- Needed: 5 a year, for the gearbox of a water-leaping robot that may weigh 14 g in all.
- Job: the last intermediate gear before the output wheel. It turns at 56 rpm and carries 10 mN m.
- Support: a fixed 1.5 mm carbon rod between walls whose inner faces lie at x = ±3.6 mm.
- Input: a 10-tooth pinion, module 0.5, 20°, profile shifted outward 0.35 module, at x = -3.45 to 0.9; centre distance 11.5 mm, reduction 3.6.
- Output: a 36-tooth wheel, module 0.5, profile shifted inward 0.35 module, at x = -0.8 to 0.8; centre distance 11.5 mm, reduction 3.6, with 4.1 N at the teeth.
- Room: 10 mm radius left of x = -1.5. From x = 0.9 to 2.2 a neighbouring wheel leaves 5.2 mm.
- Runs greased.

Both meshes have a ratio of 3.6 at 11.5 mm, so this gear has a 36-tooth wheel and a 10-tooth pinion, both module 0.5. The pinion carries the larger force: 4.1 N on the 1.6 mm that its partner covers. With a Lewis factor of about 0.3 that is 4.1 / (1.6 × 0.5 × 0.3) = 17 MPa. Its profile is shifted outward by 0.35 module to thicken the tooth roots, and the wheel's inward, each to match its partner.

The wheel is the heavy part, at 18.7 mm across and 1.4 mm thick. Its pinion side is recessed to a 0.7 mm web between radii of 3.2 and 7.3 mm, which leaves a full rim under the teeth.

The pinion continues to x = 3.45 and a short 2.8 mm hub reaches x = -3.45, so the gear has 0.15 mm of play at each wall.

Resin printing makes wheel, recess and pinion together, pinion up. The 1.55 mm running bore is drilled afterwards.

CAD program (CadQuery, mm):

```python
"""Fifth gear. Its axis is z, which is the brief's x, with the same zero midway between the walls."""

from math import acos, cos, degrees, pi, radians, sin, tan
import cadquery as cq

WALL_IN = 3.6
PLAY = 0.05
END_PLAY = 0.15
LEAD_IN = 0.15
MESHES = [(0.3, 1, 16), (0.3, 12, 24), (0.3, 9, 27), (0.4, 10, 30), (0.5, 10, 36), (0.5, 10, 36)]
PRESSURE = 20
SHIFT, BACKLASH, STUB, DEDENDUM = 0.35, 0.25, 0.85, 1.25  # in modules: pinions are shifted out and stubbed, wheels shifted in
FINE_SHAFT = 1
GEAR_SHAFT = 1.5
HUB = 2.8
INSIDE = WALL_IN - END_PLAY
FACES = [((-0.7, 0.7), (-2.4, -0.7)), ((-1.9, -1), (-1, INSIDE)), ((2.5, INSIDE), (0.8, 2.5)),
         ((0.9, 2.2), (-INSIDE, 0.9)), ((-3.3, -1.9), (-1.9, INSIDE)), ((-0.8, 0.8), None)]
WEB, WEB_IN, WEB_OUT = 0.7, 3.2, 7.3  # the fifth wheel is recessed to a web


def polar(r, angle):
    return (r * cos(radians(angle)), r * sin(radians(angle)))


RODS = [FINE_SHAFT, FINE_SHAFT, GEAR_SHAFT, GEAR_SHAFT, GEAR_SHAFT]
BORES = [d + PLAY for d in RODS]


def tooth_outline(z, m, teeth, shift):
    """Involute outline at height z, with a tooth on +x."""
    pitch, press = m * teeth / 2, radians(PRESSURE)
    base, root = pitch * cos(press), pitch + m * (shift - DEDENDUM)
    tip = pitch + m * (shift + (STUB if shift > 0 else 1))
    thick = (pi / 2 + 2 * shift * tan(press) - BACKLASH / 2) / teeth + tan(press) - press
    start = max(base, root)
    radii = [start + (tip - start) * share for share in (0, 0.15, 0.4, 0.7, 1)]
    halves = [degrees(thick - tan(acos(base / r)) + acos(base / r)) for r in radii]
    places = [360 * k / teeth for k in range(teeth)]
    outline = cq.Workplane("XY", origin=(0, 0, z)).moveTo(*polar(root, -halves[0]))
    for at, after in zip(places, places[1:] + [360]):
        rising = [polar(r, at - half) for r, half in zip(radii, halves)]
        falling = [polar(r, at + half) for r, half in zip(radii, halves)][::-1]
        if root < base:
            outline = outline.lineTo(*rising[0])
        outline = (
            outline.spline(rising[1:], includeCurrent=True)
            .threePointArc(polar(tip, at), falling[0])
            .spline(falling[1:], includeCurrent=True)
        )
        if root < base:
            outline = outline.lineTo(*polar(root, at + halves[0]))
        outline = outline.threePointArc(polar(root, (at + after) / 2), polar(root, after - halves[0]))
    return outline.close()


k = 4
hub_d = HUB
hub_from = -INSIDE
hub_to = FACES[4][0][1]

(wheel_from, wheel_to), (pinion_from, pinion_to) = FACES[k]
wheel = tooth_outline(wheel_from, MESHES[k][0], MESHES[k][2], -SHIFT).extrude(wheel_to - wheel_from)
recess = (
    cq.Workplane("XY", origin=(0, 0, wheel_from + WEB))
    .circle(WEB_OUT)
    .circle(WEB_IN)
    .extrude(wheel_to - wheel_from)
)
pinion = tooth_outline(pinion_from, *MESHES[k + 1][:2], SHIFT).extrude(pinion_to - pinion_from)
hub = cq.Workplane("XY", origin=(0, 0, hub_from)).circle(hub_d / 2).extrude(hub_to - hub_from)

gear = (
    wheel.cut(recess)
    .union(pinion)
    .union(hub)
    .faces(">Z")
    .workplane(origin=(0, 0, 0))
    .hole(BORES[k])
)

# The round edges of the bore
result = gear.edges("%CIRCLE").edges(cq.selectors.RadiusNthSelector(0)).chamfer(LEAD_IN)
```
